This bar carries a microscope's slide holder left and right along the rear of the stage. Heights count from the stage's top, lengths from the optical axis at mid-travel.

- Groove in the aluminium stage: 14 mm wide at the top, 60 degree undercut flanks, floor at -6.5 mm, running 86 mm to either side. A gib takes 2.5 mm of the width along the rear flank.
- Travel: 40 mm each way, ended by a fixed 3 mm pin at the axis, on the groove's centre line. Its top is at -4.7 mm.
- Drive: a pinion, module 0.5, 20 teeth, 78 mm to the right and 13.5 mm in front of the centre line, between -6.4 and -3.4 mm.
- Holder: underside at +0.2 mm, held by M3 screws at 45 mm left and 21 mm right that reach 4 mm down.
- Load: a 10 N hand, even on an overhanging end.
- The bar may reach 175 mm to the right.
- Oil and ethanol.
- 3,000 a year.

Guide, rack and holder seat are one bar here, so no joint between them can add play. It is brass, which slides well in an aluminium groove and cuts cleanly into small teeth.

The section is a dovetail 6.7 mm high. It rests on the groove's floor and stands 0.2 mm above the stage, so the holder doesn't scrape. Low on the front, the flank gives way to an upright edge 3 mm high, level with the pinion, and the teeth are cut there.

The pinion meets the bar from 78 - 40 = 38 to 118 mm. The teeth run from 34 to 119 mm and the bar ends at 120 mm. The left end is at 68 mm, which leaves 114 mm in the groove at full right travel.

There the bar overhangs by 74 mm. A 10 N hand gives 10 x 74 / (11.3 x 6.7² / 6) = 9 MPa, which is little for brass.

A slot in the underside, 4 mm wide and 83 mm long, meets the stop pin: 41.5 - 1.5 = 40 mm each way. The profile is sawn to length, then slotted, toothed and tapped.

The model, in build123d:

```python
"""Cross slide."""

from math import pi, radians, tan
from build123d import *

FILM = 0.005  # of grease, a side, on a way whose gib is set
GIB_W = 2.5
FLANK = tan(radians(30))
PITCH = {2: 0.4, 2.5: 0.45, 3: 0.5, 4: 0.7, 5: 0.8}
DOWN = (0, 0, -1)
RIGHT = (1, 0, 0)
FRONT = (0, -1, 0)
SIDES = (-1, 1)
MODULE = 0.5
X_TRAVEL = (-40, 40)
CROSS_Y, CROSS_HALF, CROSS_DEEP, CROSS_EDGE, CROSS_ENDS = 68, 7, 6.5, 9, (-68, 120)
CONTROL_X = 78
X_STOP = (0, CROSS_Y)
HOLDER_Z = 0.2
HOLDER_SCREWS = [(-45, CROSS_Y), (21, CROSS_Y)]


def aim(at, way):
    return Plane(at, z_dir=way).location


def contour(z, *steps):
    """(r, z) corners from z upward. A step is (diameter, up to z) or (diameter, tapering to, up to z)."""
    points = []
    for *d, top in steps:
        points += [(d[0] / 2, z), (d[-1] / 2, top)]
        z = top
    return list(dict.fromkeys(points))


def hole(at, along, d, depth, **finish):
    return {"at": tuple(at), "along": tuple(along), "d": d, "depth": depth, **finish}


def tapped(at, along, size, length, pitch=None):
    pitch = pitch or PITCH[size]
    return hole(at, along, round(size - pitch, 1), length + 2 * pitch, tap=size, tap_depth=length, pitch=pitch)


def drill(holes):
    cutters = []
    for h in holes:
        d = h.get("ream", h["d"])
        steps = [(h["tap"], h["tap_depth"])] if "tap" in h else [(h["countersink"] + 2, d, (h["countersink"] - d) / 2)] if "countersink" in h else []
        section = Wire.make_polygon([(0, -1), *contour(-1, *steps, (d, h["depth"])), (0, h["depth"] + h.get("point", 0))])
        cutters.append(aim(h["at"], h["along"]) * Solid.revolve(Plane.XZ * Face(section), 360, Axis.Z))
    add(cutters, mode=Mode.SUBTRACT)


def rack(centre, along, up, gaps):
    """Tooth gaps, counted along the pitch line from centre."""
    plane = Plane(centre, x_dir=along, z_dir=Vector(along).cross(Vector(up)))
    gap = Face(Wire.make_polygon([(s * (pi / 4 + h * tan(radians(20))) * MODULE, h * MODULE, -20) for s, h in ((-1, -1.25), (1, -1.25), (1, 1.2), (-1, 1.2))]))
    add([plane.location * Pos(k * pi * MODULE, 0) * Solid.extrude(gap, (0, 0, 40)) for k in gaps], mode=Mode.SUBTRACT)


X_STOP_SLOT = [(X_STOP[0] - t + s * 0.5, 0) for s, t in zip(SIDES, X_TRAVEL)]
CROSS_SIDE = [(CROSS_EDGE, -CROSS_DEEP), (CROSS_EDGE, (CROSS_HALF - FILM - CROSS_EDGE) / FLANK), (CROSS_HALF - FILM - HOLDER_Z * FLANK, HOLDER_Z)]
CROSS_PLAN = [(y - GIB_W, z) for y, z in CROSS_SIDE] + [(-y, z) for y, z in CROSS_SIDE[::-1]]
CROSS_RACK = ((CONTROL_X, MODULE - CROSS_EDGE, 0), RIGHT, FRONT, range(-28, 27))
CROSS_HOLES = [tapped((x, 0, HOLDER_Z), DOWN, 3, 8) for x, _ in HOLDER_SCREWS]

with BuildPart() as bar:
    with BuildSketch(Plane.YZ.offset(CROSS_ENDS[0])):
        Polygon(*CROSS_PLAN, align=None)
    extrude(amount=CROSS_ENDS[1] - CROSS_ENDS[0], dir=RIGHT)
    rack(*CROSS_RACK)
    with BuildSketch(Plane.XY.offset(-CROSS_DEEP)):
        SlotArc(Edge.make_line(*X_STOP_SLOT), 4)
    extrude(amount=2.2, mode=Mode.SUBTRACT)
    drill(CROSS_HOLES)

result = bar.part
```
